- Frame of a microscope objective: holds a stack of lens cells true to the nosepiece. 20,000 a year.
- Datum: the nosepiece's seating face. "Ahead" is towards the specimen.
- Nosepiece: RMS thread, 20.198 to 20.274 mm outside, 5 mm long at most, hole 20.36 mm.
- Cells: 14.99 mm h6 outside. The first stands on a stop 30.6 mm ahead; its 12 mm nose passes through. Joints lie 26.1, 20.6 and 9.1 mm ahead. The stack goes in from the rear and ends 0.9 mm behind the datum.
- Retainer behind the stack: M16 × 0.5, 3 mm long.
- Outer sleeve, 24 mm across: top face 0.9 mm ahead, 22.2 mm register 2 mm deep, then M22 × 0.5 for 5.3 mm. Its inner floor is 32 mm ahead.
- Focus errors up to 0.15 mm each way must be corrected with the stack closed.
- Loads: 100 N sideways, 29.3 mm ahead; 100 N rearwards through the stack; 300 N mm torque.

The cells must run true to the nosepiece, so bore, front lip and mounting thread are turned in one chucking, from free-cutting brass. The 15 mm H6 bore gives the cells 0.010 to 0.032 mm of play. A 1.1 mm lip with a 12.3 mm opening stops the stack and lets the nose through.

The M16 thread runs 1.2 mm past the retainer, so the retainer tightens on the stack. Outside it, the mounting thread's relief leaves 1.6 mm of wall; the sideways push makes 100 × 29.3 / 360 mm³ = 8 MPa there.

The shoulder is turned 0.2 mm high and skimmed after the focus test, by 0.05 to 0.35 mm. Ahead of the flange come a 22.16 mm register and the M22 thread for the sleeve. The waist drops to 17.5 mm, and its front end stays 0.3 mm short of the sleeve's floor. Three 1 mm vents at the joints release air as the close-fitting cells slide in.

CAD program (CadQuery, mm):

```python
"""Barrel. The origin is the middle of the shoulder, drawn after a skim of 0.2 mm; +Z points to the rear.

Names that end in _Z are heights above the objective's tip, which lies 34.3 mm ahead of the shoulder.
"""

import cadquery as cq

BODY_D = 24
SHOULDER_Z = 34.3
SHOULDER_D = 23
FLANGE_H, FLANGE_RIM = 0.9, 0.2
EDGE = 0.2  # broken edges
RMS_D = 20.24
SPIGOT_D, SPIGOT_H = 19.2, 4.5
LEAD_IN = 0.6
RELIEF_W = 1.1
RETAINER_D = 16
RETAINER_H = 3
RECESS_D, RECESS_H = 16.2, 0.6
SPARE_THREAD = 1.2  # left under the retainer
BORE_D = 15  # centres the cells
LIP_Z, LIP_H = 3.7, 1.1  # front stop of the stack
PASSAGE_D = 12.3  # lets the front cell through lip and sleeve
WAIST_D, WAIST_CHAMFER = 17.5, 1.1
VENT_D = 1  # lets the air out where two cells meet
REGISTER_D, REGISTER_H, REGISTER_PLAY = 22.2, 1.5, 0.04  # centres the sleeve
SLEEVE_THREAD_D, SLEEVE_THREAD_H, SLEEVE_RELIEF_D = 22, 4, 21.2  # M22 x 0.5
MIDDLE_CELL_Z = 8.2
REAR_CELL_Z = 13.7
SINGLET_CELL_Z = 25.2
BARREL_SEAT = LIP_Z - SHOULDER_Z
BARREL_END = BARREL_SEAT - LIP_H
RMS_FLANK = (RMS_D - SPIGOT_D) / 2
MALE_TOP = -FLANGE_H - REGISTER_H - RELIEF_W
MALE_END = MALE_TOP - SLEEVE_THREAD_H
MALE_FLANK = (SLEEVE_THREAD_D - SLEEVE_RELIEF_D) / 2
FEMALE_TOP = SPIGOT_H - RECESS_H
FEMALE_END = FEMALE_TOP - RETAINER_H - SPARE_THREAD
BORE_TOP = FEMALE_END - RELIEF_W
VENTS = [z - SHOULDER_Z for z in (MIDDLE_CELL_Z, REAR_CELL_Z, SINGLET_CELL_Z)]
BARREL_FRONT = [
    (WAIST_D - 2 * WAIST_CHAMFER, BARREL_END), (WAIST_D, BARREL_END + WAIST_CHAMFER), (WAIST_D, MALE_END),
    (SLEEVE_RELIEF_D, MALE_END), (SLEEVE_THREAD_D, MALE_END + MALE_FLANK), (SLEEVE_THREAD_D, MALE_TOP - MALE_FLANK),
    (SLEEVE_RELIEF_D, MALE_TOP), (SLEEVE_RELIEF_D, MALE_TOP + RELIEF_W),
    (REGISTER_D - REGISTER_PLAY - 2 * EDGE, MALE_TOP + RELIEF_W), (REGISTER_D - REGISTER_PLAY, MALE_TOP + RELIEF_W + EDGE),
    (REGISTER_D - REGISTER_PLAY, -FLANGE_H), (BODY_D, -FLANGE_H)]
BARREL_REAR = [
    (SPIGOT_D - EDGE, SPIGOT_H), (SPIGOT_D, SPIGOT_H - EDGE / 2), (SPIGOT_D, SPIGOT_H - LEAD_IN),
    (RMS_D, SPIGOT_H - LEAD_IN - RMS_FLANK), (RMS_D, RELIEF_W + RMS_FLANK), (SPIGOT_D, RELIEF_W), (SPIGOT_D, 0),
    (SHOULDER_D, 0), (BODY_D, FLANGE_RIM - FLANGE_H)]
BARREL_BORE = [
    (BORE_D + 2 * EDGE, BORE_TOP), (BORE_D, BORE_TOP - 2 * EDGE), (BORE_D, BARREL_SEAT),
    (PASSAGE_D + EDGE, BARREL_SEAT), (PASSAGE_D, BARREL_SEAT - EDGE / 2), (PASSAGE_D, BARREL_END)]


def turned(contour):
    """The solid between a contour and the axis."""
    points = [(0, contour[0][1]), *[(d / 2, z) for d, z in contour], (0, contour[-1][1])]
    return cq.Workplane("XZ").polyline(points).close().revolve(360, (0, 0), (0, 1))


def cylinder(diameter, height, z):
    """A cylinder standing on height z."""
    return cq.Workplane("XY", origin=(0, 0, z)).circle(diameter / 2).extrude(height)


vents = (
    cq.Workplane("YZ")
    .pushPoints([(0, z) for z in VENTS])
    .circle(VENT_D / 2)
    .extrude(BODY_D / 2)
)

result = (
    turned(BARREL_FRONT + BARREL_REAR[::-1])
    .cut(turned(BARREL_BORE))
    # the retainer's thread and its relief
    .cut(cylinder(RETAINER_D, SPIGOT_H - BORE_TOP, BORE_TOP))
    .cut(cylinder(RECESS_D, RELIEF_W, BORE_TOP))
    .cut(cylinder(RECESS_D, RECESS_H, FEMALE_TOP))
    .faces(">Z").edges(cq.selectors.RadiusNthSelector(0)).chamfer(EDGE / 2)
    .cut(vents)
)
```
